A cover hides the lift mechanism of a pipetting workstation and travels sideways with it, 76.5 mm each way. Datum is the top face of the mechanism's upper arm, midway between its shafts; y runs rearward. Four M3 threads lie at x ±20, y −4 and 28. The cover must enclose x ±60.5 and y −14 to 70.2, down to 171 mm below the datum. At the datum point the barb of a rubber buffer, 9.4 mm across, stands 3 mm above the arm. Fixed parts run through both sides: a gate plate at y 25 to 28, up to 82 mm below the datum; its two screw heads, which reach forward to y 21, up to 139.5 mm below; a beam and rail at y 28 to 52.5, up to 121 mm below; and stops reaching y 68, up to 138 mm below. A neck 42 mm wide slides in the front, from 25 mm below the datum downward. The head limits the front to y −24, and the frame the sides to x ±73. Wiped with ethanol, 300 a year.

Bosses, a roof and three shaped openings in one clean shell point to moulded ABS, even at 300 a year; the tool is the price for that. The wall is 2.5 mm.

Everything is shaped for one straight pull. The walls have 1° of draft, and all three openings run to the lower rim and narrow upward. Core and cavity can then meet on their sloping edges, and the tool needs no slides.

The side notches are stepped to follow the fixed parts. They clear the beam by 12 mm and the gate by 4 mm above. The front slot is 45 mm wide at its top and 57 mm at the rim, so the neck has at least 1.5 mm each side.

Four hollow bosses reach down from the roof to the arm. Each has a 2.5 mm floor with a 3.4 mm hole, and the M3 screw heads sit down inside. Resistance to ethanol is to be tested.

CAD program (build123d, mm):

```python
"""Rear cover. z = 0 is its lower rim, 171 below the datum on the arm; y = 0 lies 18.5 in front of the datum."""

from math import radians, tan
from build123d import *

SADDLE_T = 10
SADDLE_Z = 159
SADDLE_H = 192
REAR_COVER_HOLES = [(x, y) for x in (-20, 20) for y in (78, 110)]
COVER_T = 2.5
REAR_COVER_Z, REAR_COVER_H, REAR_COVER_FRONT, REAR_COVER_D, REAR_DRAFT = 190, 182, 63.5, 92.5, 1
CLEARANCE = {3: 3.4, 4: 4.5, 5: 5.5, 6: 6.6}
UP = [0, 0, 1]
DOWN = [0, 0, -1]
STANDING, HANGING = (Align.CENTER, Align.CENTER, Align.MIN), (Align.CENTER, Align.CENTER, Align.MAX)


def outline(*corners):
    """A polygon; a third number rounds that corner."""
    Polygon(*[corner[:2] for corner in corners], align=None)
    for u, v, radius in (corner for corner in corners if len(corner) == 3):
        fillet(vertices().sort_by_distance((u, v, 0))[0], radius)


def on(way, level, points):
    """Places on the face that looks along `way`; the points give the other two coordinates."""
    k = [abs(c) for c in way].index(1)
    return [Plane((*p[:k], level, *p[k:]), z_dir=way).location for p in points]


def drill(places, *steps):
    with Locations(*places):
        for d, depth in steps:
            Cylinder(d / 2, depth, align=HANGING, mode=Mode.SUBTRACT)


def rear_cover_form(inset):
    """The outside of the rear cover, or with `inset` its inside; y = 0 is the top front edge."""
    top, lean = REAR_COVER_H - inset, tan(radians(REAR_DRAFT)) * REAR_COVER_H
    with BuildPart() as part:
        with BuildSketch(Plane.YZ):
            outline((inset - lean, 0), (REAR_COVER_D + lean - inset, 0), (REAR_COVER_D - inset, top - 8), (54.5, top), (inset, top))
        extrude(amount=70, both=True)
        with BuildSketch(Plane.XZ):
            Trapezoid(2 * (63.7 + lean - inset), REAR_COVER_H, 90 - REAR_DRAFT, align=(Align.CENTER, Align.MIN))
        extrude(amount=100, both=True, mode=Mode.INTERSECT)
        fillet([e for e in part.edges() if e.center().Z > 1], 4 - inset)
    return part.part


def rear_cover_notches():
    """Room for gate, beam and stops in both sides"""
    with BuildPart() as part:
        with BuildSketch(Plane.YZ):
            outline((35, 0), (88.5, 0), (86, 62, 3), (51, 62, 3), (49.5, 93, 3), (38.5, 93, 3))
        extrude(amount=75, both=True)
    return part.part


def rear_cover_slot():
    """For the slide's neck"""
    with BuildPart() as part:
        with BuildSketch(Plane.XZ):
            outline((-28.5, 0), (28.5, 0), (22.5, 159, 1.5), (-22.5, 159, 1.5))
        extrude(amount=12, both=True)
    return part.part


boss_z = SADDLE_Z + SADDLE_H + SADDLE_T - REAR_COVER_Z
holes = [(x, y - REAR_COVER_FRONT) for x, y in REAR_COVER_HOLES]
with BuildPart() as part:
    add(rear_cover_form(0))
    add(rear_cover_form(COVER_T), mode=Mode.SUBTRACT)
    with Locations(*on(UP, boss_z, holes)):
        Cone(5.4, 5.6, REAR_COVER_H - boss_z - 1, align=STANDING)
    fillet(part.edges(Select.NEW), 1)
    with Locations(*on(UP, boss_z + COVER_T, holes)):
        Cone(3.2, 3.4, 10, align=STANDING, mode=Mode.SUBTRACT)
    drill(on(DOWN, boss_z, holes), (CLEARANCE[3], COVER_T))
    add(rear_cover_notches(), mode=Mode.SUBTRACT)
    add(rear_cover_slot(), mode=Mode.SUBTRACT)

result = part.part
```
